In our pipe mill, 20 roll stands stand in a row on a channel 5,910 mm long. This part is the seat between the channel and the row nearer the pipe. One per machine, 20 machines a year.

Measure along the channel from its front end. The first stand is centred at 335 mm, the rest follow every 285.75 mm. Each stand is 25 mm thick, and its foot is 220 mm long. Two M12 screws in the middle of its thickness, 93 mm either side of its centre, reach 20 mm below the foot. The feet must lie 10 mm above the channel's top, whose wall is also 10 mm thick.

The stands carry shaft bearings, so they must come out level, in one line and square to the shafts, without the fitter measuring each one.

At the worst stand, chain pull lifts with 3.0 kN and pushes along the row with 3.3 kN, 120 mm above the foot.

Twenty stands have to line up by themselves, so the strip gives them two reference faces: a seat 10 mm above the channel, and a raised edge along the side away from the pipe. The edge is 2 mm high and 5 mm wide. The fitter pushes each stand against it and tightens two screws. With the 25 mm seat, that makes the strip 30 mm wide.

It is S235 flat bar, sawn to the channel's 5,910 mm and welded on. The seat and the edge are milled after the bed has been welded and stress relieved. A strip finished beforehand would bend with the weld, and the stands with it.

The 40 M12 threads are cut through strip and channel together, which gives the screws 20 mm of thread where the strip alone has 10. The worst screw is pulled with 3.0 / 2 + 3.3 × 120 / 186 = 3.6 kN, which is little for an M12.

The part in CadQuery (millimetres):

```python
"""Stand strip."""

import cadquery as cq

RISER_Y = (1750, 7660)
PAD_W, PAD_T, PAD_EDGE = 30, 10, 2  # the stands lie against the raised edge of their strips
STATIONS, PITCH, LAST_Y = 20, 285.75, 2085  # the pitch is 11.25 links of chain 16B; a tensioner takes up each chain's spare half link
PASSES = range(1, STATIONS + 1)
PASS_Y = {n: LAST_Y + (STATIONS - n) * PITCH for n in PASSES}
STAND_T = 25
STAND_SCREW_Y = 93


def stand_screws_y():
    return [y + s * STAND_SCREW_Y for y in PASS_Y.values() for s in (-1, 1)]


edge, back = STAND_T / 2, PAD_W - STAND_T / 2
strip = (
    cq.Workplane("XZ")
    .polyline([(-edge, 0), (back, 0), (back, PAD_T + PAD_EDGE), (edge, PAD_T + PAD_EDGE), (edge, PAD_T), (-edge, PAD_T)])
    .close()
    .extrude(-(RISER_Y[1] - RISER_Y[0]))
)
screw_holes = (
    cq.Workplane("XY")
    .pushPoints([(0, y - RISER_Y[0]) for y in stand_screws_y()])
    .circle(12 / 2)
    .extrude(PAD_T)
)
strip = strip.cut(screw_holes)

result = strip
```
